This part holds lamp, lens and sensor board of an optical encoder in line round a turning glass disc. Datum: its underside, on the shaft axis, up toward the board. 50,000 a year.

- Below: a base with a 10 mm centring spigot 1.6 high, a 3.9 collar 1 high at (11, 0), and M2 x 16 screws at radius 11, at 0, 120 and 240 degrees.
- Turning: hub 10 in diameter from 7.5, 16 from 16.5; disc 26, from 20.5 to 21.5.
- Light path at (-10.4, 0): lamp can 4.7 with a 5.4 flange, chip 1 above the flange's underside; lens 7 wide, its flat face 6.4 above the chip.
- Board underside at 23.7; M2 screws at (0, ±15.6), locating holes of 1.55 at (-3.2, ±15.6).
- Cover: inside 36.8 square, with 8 mm tubes at (10, 16.2) and (-10, -16.2).

The disc is centred by hand under a microscope with the shaft turning, so its edge must be reached from the side.

Lamp, lens and board must keep their places to each other, so one rigid piece carries all three. I die-cast it in zinc, which fills thin walls and forms small pegs to size. Only the 10 mm register and the screw holes are machined, in a jig that takes the part by its pegs.

It is a cup, 29.8 outside and 27.2 inside at the rim, with about 0.5 round the disc. Two columns widen it to 36.2 for the board's screws. Beside each screw a 1.5 peg enters the board; both pegs lie to one side, so the board fits one way only.

A tower rises from the 2.5 floor to 14.4. The lamp enters from below up to its flange, and the lens drops onto a ledge at 13.2, which sets the 6.4. Above the tower the wall is open, 7.6 wide at the bottom, for centring the disc. Three lands 8 high carry the long screws. Drafts are 1 degree outside and 1.5 inside.

CAD program (build123d, mm):

```python
"""Encoder carrier."""

from math import cos, radians, sin, tan
from build123d import *

LEAD_IN = 0.3
MOULD_DRAFT = 1
CAST_DRAFT = 2
FLANGE_T = 5
FRAME_L = 46.5
FRAME_END = FLANGE_T + FRAME_L
SMALL_D = 2
SMALL_HOLE_D = 2.2
BRACKET_T = 4
BRACKET_END = FRAME_END + BRACKET_T
BOSS_H = 2.5
REGISTER_D = 10
DISC_T = 1
DISC_Z = 81.5
TRACK_AT = (-10.4, 0)
OPTICAL_GAP = 0.8
MASK_T = 0.5
SENSOR_T = 0.9
BOARD_Z = DISC_Z + DISC_T + OPTICAL_GAP + MASK_T + SENSOR_T
BOARD_SCREWS, BOARD_THREAD_L = [(0, 15.6), (0, -15.6)], 5.2
PEG_X = -3.2
PEG_D = 1.5
PEG_H = 1.4
BASE_Z = BRACKET_END + BOSS_H
BASE_T = 3
FOOT_CIRCLE = 22
FOOT_ANGLES = (0, 120, 240)
CLOCK_SEAT_D = 4
CLOCK_SEAT_DEPTH = 1.2
CARRIER_Z = BASE_Z + BASE_T
CARRIER_D, CARRIER_BORE, CARRIER_H, FLOOR_T, INSIDE_DRAFT, ZINC_R = 29.8, 27.2, BOARD_Z - CARRIER_Z, 2.5, 1.5, 0.4
COLUMN_W, COLUMN_L, COLUMN_X, COLUMN_R = 7.6, 36.2, -1.3, 2
LAND_D = 5.4
LAND_H = 8
TOWER_D, TOWER_H, SIGHT_W, SIGHT_DRAFT = 9.6, 14.4, 7.6, 5  # above the lamp's tower the wall is open, for centring the disc
LENS_D = 7
LENS_FOCUS = 6.4
LENS_Z = 74.2
BEAM_D = 6.3
OPTICS_PLAY = 0.05
LAMP_D = 4.7
LAMP_FLANGE_D = 5.4
LAMP_FLANGE_T = 0.3
LAMP_CHIP_H = 1
LAMP_Z = LENS_Z - LENS_FOCUS - LAMP_CHIP_H
BASE = (Align.CENTER, Align.CENTER, Align.MIN)


def polar(diameter, angle):
    return (diameter / 2 * cos(radians(angle)), diameter / 2 * sin(radians(angle)))


def lean(height, angle):
    """How far a drafted wall moves over its height."""
    return height * tan(radians(angle))


FEET = [polar(FOOT_CIRCLE, a) for a in FOOT_ANGLES]
PEGS = [(PEG_X, y) for _, y in BOARD_SCREWS]


def turned(*points):
    """Half the section of a round piece, from (diameter, z) corners."""
    with BuildSketch(Plane.XZ) as section:
        with BuildLine():
            Polyline(*[(d / 2, z) for d, z in points], close=True)
        make_face()
    return section.sketch


def carrier_sight():
    """The opening in the carrier's wall above the lens."""
    with BuildPart() as sight:
        with BuildSketch(Plane.YZ.offset(TRACK_AT[0])):
            with Locations((0, TOWER_H)):
                Trapezoid(SIGHT_W + 2 * lean(CARRIER_H, SIGHT_DRAFT), CARRIER_H, 90 - SIGHT_DRAFT, rotation=180, align=(Align.CENTER, Align.MAX))
        extrude(amount=-CARRIER_D)
    return sight.part


def carrier_as_cast():
    """A cup round the disc, with a tower for lamp and lens, three lands for its own screws and two pegged columns for the board."""
    rim, lens, lamp = Plane.XY.offset(CARRIER_H), LENS_Z - CARRIER_Z, LAMP_Z + LAMP_FLANGE_T - CARRIER_Z
    with BuildPart() as carrier:
        with BuildSketch(rim):
            Circle(CARRIER_D / 2)
        extrude(amount=-CARRIER_H, taper=MOULD_DRAFT)
        with BuildSketch(rim):
            with Locations((COLUMN_X, 0)):
                RectangleRounded(COLUMN_W, COLUMN_L, COLUMN_R)
        extrude(amount=-CARRIER_H, taper=MOULD_DRAFT)
        fillet([edge for edge in carrier.edges() if edge.geom_type not in (GeomType.CIRCLE, GeomType.LINE) and CARRIER_BORE < 2 * abs(edge.center().Y) < CARRIER_D], ZINC_R)
        with BuildPart(mode=Mode.SUBTRACT) as well:
            with BuildSketch(rim):
                Circle(CARRIER_BORE / 2)
            extrude(amount=FLOOR_T - CARRIER_H, taper=INSIDE_DRAFT)
            for (x, y), d, height in ((TRACK_AT, TOWER_D, TOWER_H), *[(foot, LAND_D, LAND_H) for foot in FEET]):
                with BuildSketch(Plane.XY.offset(FLOOR_T)):
                    SlotCenterPoint((2 * x, 2 * y), (x, y), d)
                extrude(amount=height - FLOOR_T, taper=INSIDE_DRAFT, mode=Mode.SUBTRACT)
            wall = well.faces().sort_by(SortBy.AREA)[-1]
            fillet([*[edge for edge in wall.edges() if edge.geom_type not in (GeomType.CIRCLE, GeomType.LINE)], *well.edges().group_by(Axis.Z)[0]], ZINC_R)
        add(carrier_sight(), mode=Mode.SUBTRACT)
        flange, can, edge = LAMP_FLANGE_D + 4 * OPTICS_PLAY, LAMP_D + OPTICS_PLAY, LENS_D + OPTICS_PLAY
        bore = turned((0, 0), (flange + 2 * lean(lamp, CAST_DRAFT), 0), (flange, lamp), (can, lamp), (can, lamp + LAMP_CHIP_H), (BEAM_D, lens), (edge, lens), (edge, TOWER_H), (0, TOWER_H))
        with Locations(TRACK_AT):
            add(revolve(bore, Axis.Z, mode=Mode.PRIVATE), mode=Mode.SUBTRACT)
        with Locations(FEET[0]):
            Cylinder(CLOCK_SEAT_D / 2, CLOCK_SEAT_DEPTH, align=BASE, mode=Mode.SUBTRACT)
        with BuildSketch(rim):
            with Locations(*PEGS):
                Circle(PEG_D / 2)
        extrude(amount=PEG_H)
        chamfer(carrier.edges().group_by(Axis.Z)[-1], LEAD_IN)
    return carrier.part


with BuildPart() as carrier:
    add(carrier_as_cast())
    Hole(REGISTER_D / 2)
    with Locations(*FEET):
        Hole(SMALL_HOLE_D / 2)
    with Locations(Plane.XY.offset(CARRIER_H)):
        with Locations(*BOARD_SCREWS):
            Hole(SMALL_D / 2, BOARD_THREAD_L)

result = carrier.part
```
